- The face on which users mount grippers on a 10 kg robot arm; it also closes the room behind it.
- Tool side, ISO 9409-1-50-4-M6: 63 mm h8 register, 31.5 mm H7 recess, four M6 threads from 45° and one 6 mm H7 pin hole at 270°, all on a 50 mm circle.
- Arm side, datum z = 0 at its seat: body 102 mm across with a 76 mm bore and an O-ring at the bore's edge. Four M4 threads on an 89 mm circle from -22.5°, and a 4 mm dowel at 22.5° that stands 5 mm proud.
- The tool face must lie at z = 16. Wiring in the bore begins 4.5 mm below the seat.
- Loads: 100 N at the face, 69 N m about the axis.
- Grippers are changed often; IP54.
- Yearly need: 1,000.

The standard fixes the front and the body fixes the back; what remains is how to join them within 16 mm. I turn the flange from 6061-T6, so register, recess and spigot share one axis, then drill the hole patterns and anodise it.

The register stands 6 mm proud of a 10 mm thick rim. The M4 screws pass through that rim outside the register, in 4.5 mm deep counterbores, so their heads stay clear of any gripper. To hold 69 N m by friction at 0.15 they need 69 / (0.0445 x 0.15 x 4) = 2.6 kN each, which M4 gives.

A 3 mm spigot centres the flange in the bore and stops short of the wiring. It also leaves 13 mm of metal under the recess. The M6 threads are 10 mm deep and blind, so no dirt gets in through them. The dowel lies off the screws' pattern, so the flange fits only one way round.

CAD program (CadQuery, mm):

```python
"""Tool flange. Tool face to ISO 9409-1-50-4-M6: 63 h8 register, 31.5 H7 recess, 6 H7 dowel hole. A pin in the tool body clocks it.

The brief's z = 0, the seat, lies at z = 64 here, and the tool face at z = 80."""

import math
import cadquery as cq

TOOL_REACH = 180
WRIST_LEG = 100  # leg's output face from the barrel's axis
LEAD_IN = 0.5
SLIP = 0.02
TOOL_R = 51
TOOL_BORE_R = 38
TOOL_LID = 10
TOOL_SCREW_R = 44.5
TOOL_SCREW_ANGLE = -22.5
REGISTER_R, REGISTER_H, RECESS_BORE_R, TOOL_BOLT_R = 31.5, 6, 15.75, 25  # ISO 9409-1-50-4-M6
TOOL_BOLT_THREAD = 10
TOOL_DOWEL = (0, -TOOL_BOLT_R)
TOOL_DOWEL_DEPTH = 7
TOOL_COUNTERBORE = (8, 4.5)
TOOL_SPIGOT = 3
LID_DOWEL, LID_DOWEL_ANGLE = (4, 10), 22.5
THREADS = {4: (0.7, 4.5), 6: (1, 6.6)}  # pitch, clearance hole


def polar(r, angle):
    return r * math.cos(math.radians(angle)), r * math.sin(math.radians(angle))


def circle(r, count, start=0):
    return [polar(r, start + k * 360 / count) for k in range(count)]


TOOL_FACE_Z = TOOL_REACH - WRIST_LEG
TOOL_LID_Z = TOOL_FACE_Z - REGISTER_H - TOOL_LID
TOOL_SCREWS, TOOL_BOLTS = circle(TOOL_SCREW_R, 4, TOOL_SCREW_ANGLE), circle(TOOL_BOLT_R, 4, 45)
LID_PIN = polar(TOOL_SCREW_R, LID_DOWEL_ANGLE)


def level(z):
    return cq.Workplane("XY", origin=(0, 0, z))


def tap_drill(size):
    return round(size - THREADS[size][0], 1)


def drill_depth(size, depth):
    return depth + 2 * THREADS[size][0]


def tapped(body, points, size, start, depth):
    """Blind threads, down from start."""
    return (
        body.copyWorkplane(level(start))
        .pushPoints(points).hole(size, depth)
        .copyWorkplane(level(start))
        .pushPoints(points).hole(tap_drill(size), drill_depth(size, depth))
    )


def reamed(body, points, size, start, depth):
    """Blind holes for pins; the drill goes a little deeper than the reamer."""
    return (
        body.copyWorkplane(level(start))
        .pushPoints(points).circle(size / 2).cutBlind(depth)
        .copyWorkplane(level(start))
        .pushPoints(points).circle(round(size - 0.2, 1) / 2).cutBlind(depth + math.copysign(0.6, depth))
    )


lid = TOOL_LID_Z + TOOL_LID
plate = (
    level(TOOL_LID_Z).circle(TOOL_R).extrude(TOOL_LID)
    .faces(">Z").edges().chamfer(2)
    .faces("<Z").edges().chamfer(0.3)
)
register = (
    level(lid).circle(REGISTER_R - 0.01).circle(RECESS_BORE_R).extrude(REGISTER_H)
    .faces(">Z").edges().chamfer(LEAD_IN)
)
spigot = (
    level(TOOL_LID_Z - TOOL_SPIGOT).circle(TOOL_BORE_R - SLIP).extrude(TOOL_SPIGOT)
    .faces("<Z").edges().chamfer(LEAD_IN)
)

flange = plate.union(register).union(spigot)
flange = tapped(flange, TOOL_BOLTS, 6, TOOL_FACE_Z, TOOL_BOLT_THREAD)
flange = reamed(flange, [TOOL_DOWEL], 6, TOOL_FACE_Z, -TOOL_DOWEL_DEPTH)
flange = flange.copyWorkplane(level(lid)).pushPoints(TOOL_SCREWS).cboreHole(THREADS[4][1], *TOOL_COUNTERBORE)
flange = reamed(flange, [LID_PIN], LID_DOWEL[0] + 0.02, TOOL_LID_Z, LID_DOWEL[1] / 2 + 1)

result = flange
```
